Eighteen bearings, 11 mm outside, lie flush in the rear face of a robot forearm's plate, and this part keeps them in. They sit at x -34.5, -7.5, 13.5, 34.5 on each of y ±11, ±33 (450 N each, rearward) and at (-21, ±22) (600 N), with M4 nuts, 7 mm across and 2 mm high, on their shafts and 10 mm couplings turning 3.1 mm behind the face. Return pulleys, 10 mm across and 4 wide, stand 3 mm proud, 12.5 mm from each grid bearing toward 225, 135, 300, 330 degrees (y 33, x rising), 300, 60, 315, 0 (y 11), 225, 135, 300, 0 (y -11) and 315, 60, 275, 15 (y -33). Leave free: 8 mm posts at (26, ±46), (-29, 46), (-10, -47); a 10 mm hole at (3.5, 0); 8 mm air holes at (8, 45), (17.5, 48), (-46, 9), (-48.5, -7), (-46, -31.5), (38, 0). Ten yearly.

Only 3.1 mm lie between the bearings and the couplings, so this has to be a thin plate of strong alloy. I choose 2 mm of 7075. Its rear face is then level with the nuts and stays 1.1 mm from the couplings.

Over each bearing is a 9 mm hole. It covers the outer ring by 1 mm all round, and the nut, 8.1 mm over its corners, turns freely inside. Slots of 10.8 x 4.4 mm let the return pulleys through.

If every bearing pushed at once, the sum would be 8,400 N. Fourteen M3 screws, spread between the bearings, share that with 600 N each on average. Two of them stand 12 and 13.5 mm from each of the 600 N bearings. The screws at (-34.5, ±22) get the most, about 1,200 N each: two 450 N bearings that have no other screw near, and 280 N from a 600 N one. An M3 screw of class 8.8 has a proof load of 2,900 N, so they hold.

The outline bends inward round the posts and the air holes near the edge; only the one at (38, 0) needs its own hole. All of it is a flat contour with many openings, which a laser cuts without tooling.

The model, in build123d:

```python
"""Retainer plate. z = 0 is its rear face, toward the couplings; the face at z = 2 lies on the bearings."""

import math
from build123d import *

SPREAD_PIN = 4
CLEAR = {1.6: 1.8, 2: 2.4, 2.2: 2.4, 3: 3.4, 4: 4.5, 6: 6.6}
SPREAD_BUSH = (SPREAD_PIN, 5.5, 4)
RIM = 0.5
RETURN_R = 4.5
RETAINER_Z = (-146, -144)
CELL_ROWS, CELL_COLUMNS = (-34.5, -7.5, 13.5, 34.5), (33, 11, -11, -33)
CELL_TURNS = ((225, 135, 300, 330), (300, 60, 315, 0), (225, 135, 300, 0), (315, 60, 275, 15))  # degrees, from each bearing toward its return pulley
PUSH_AT = (-21, 22)
RETURN_AT = 8
CABLE_WAY, CABLE_BUSH = (3.5, 0), (8, 10, 7, 14)  # bore, outside, length, flange
RETAINER_SCREWS = [(x, way * y) for way in (1, -1) for x, y in ((-34.5, 22), (-9, 22), (3, 10), (3, 35), (24, 11), (24, 33), (33, 22))]
RETAINER_OUTLINE = [(46.5, -36, 3), (46.5, 33, 3), (38, 38, 3), (-3, 45, -4), (-14, 48, 3), (-20, 46.5, 3), (-29, 46, -4.7), (-39, 37.5, 3), (-48, 28, 3), (-48, 18, 3), (-46, 9, -4), (-46, -7, -4),
                    (-48, -15, 3), (-48, -24, 3), (-46, -31.5, -4), (-39, -39, 3), (-31, -47, 3), (-21, -47, 3), (-10, -47, -5), (6, -45.5, 3), (19, -46.5, 2), (26, -46, -4.7)]
VENT_D = 8
VENTS = [(8, 45), (17.5, 48), (-46, 9), (-48.5, -7), (-46, -31.5), (38, 0)]
LOW = (Align.CENTER, Align.CENTER, Align.MIN)
Z = Vector(0, 0, 1)
CUT = Mode.SUBTRACT


def polar(r, degrees, centre=(0, 0)):
    return centre[0] + r * math.cos(math.radians(degrees)), centre[1] + r * math.sin(math.radians(degrees))


def turned(point, degrees):
    return polar(point[0], degrees, polar(point[1], degrees + 90))


def bearing_of(a, b):
    return math.degrees(math.atan2(b[1] - a[1], b[0] - a[0]))


def thickness(span):
    return span[1] - span[0]


def at_z(points, z):
    return [(p[0], p[1], z) for p in points]


def outline(corners, plane=Plane.XY):
    """The sketch that a belt round the corners encloses."""
    circles = [(*c, 0)[:3] for c in corners]
    normals = [bearing_of(a, b) - math.degrees(math.acos((a[2] - b[2]) / math.dist(a[:2], b[:2]))) for a, b in zip(circles, circles[1:] + circles[:1])]
    with BuildSketch(plane) as sketch:
        with BuildLine():
            for k, (u, v, r) in enumerate(circles):
                before, after, following = normals[k - 1], normals[k], circles[(k + 1) % len(circles)]
                sweep = (after - before) % 360 if r > 0 else -((before - after) % 360)
                if r:
                    ThreePointArc(*(polar(r, before + sweep * part, (u, v)) for part in (0, 0.5, 1)))
                Line(polar(r, after, (u, v)), polar(following[2], after, following))
        make_face()
    return sketch.sketch


def plan(corners, z0, z1, mode=Mode.ADD):
    """An outline in x and y, extruded from z0 to z1."""
    extrude(outline(corners, Plane.XY.offset(z0)), amount=z1 - z0, dir=Z, mode=mode)


def rods(d, spots, along, length, mode=Mode.ADD):
    with Locations(*(Plane(spot, z_dir=along).location for spot in spots)):
        Cylinder(d / 2, length, align=LOW, mode=mode)


def holes(d, spots, along, depth, mouth=0):
    """Holes from the spots; mouth is the width of a 90 degree chamfer or countersink."""
    rods(d, spots, along, depth, CUT)
    if mouth:
        with Locations(*(Plane(spot, z_dir=along).location for spot in spots)):
            Cone(d / 2 + mouth, d / 2, mouth, align=LOW, mode=CUT)


CELLS = [(x, y, turn) for y, turns in zip(CELL_COLUMNS, CELL_TURNS) for x, turn in zip(CELL_ROWS, turns)]  # one for each bearing of the grid
PUSHERS = [(PUSH_AT[0], way * PUSH_AT[1]) for way in (1, -1)]
SCREW_AXES = [cell[:2] for cell in CELLS] + PUSHERS


def in_cells(points):
    return [(x + u, y + v) for x, y, turn in CELLS for u, v in (turned(point, turn) for point in points)]


def return_places():
    return [Location((*spot, 0), (0, 0, cell[2])) for spot, cell in zip(in_cells([(RETURN_AT + RETURN_R, 0)]), CELLS)]


def pulley_slots():
    with BuildSketch() as slots:
        with Locations(*return_places()):
            RectangleRounded(2 * (RETURN_R + RIM) + 0.8, SPREAD_BUSH[2] + 0.4, 1.05)
    return slots.sketch


thick = thickness(RETAINER_Z)
with BuildPart() as plate:
    plan(RETAINER_OUTLINE, 0, thick)
    holes(CABLE_BUSH[1], at_z([CABLE_WAY], 0), Z, thick)
    holes(9, at_z(SCREW_AXES, 0), Z, thick)
    holes(VENT_D, at_z(VENTS[-1:], 0), Z, thick)  # its outline passes inside the other vents
    holes(CLEAR[3], at_z(RETAINER_SCREWS, 0), Z, thick)
    extrude(pulley_slots(), amount=thick, mode=CUT)

result = plate.part
```
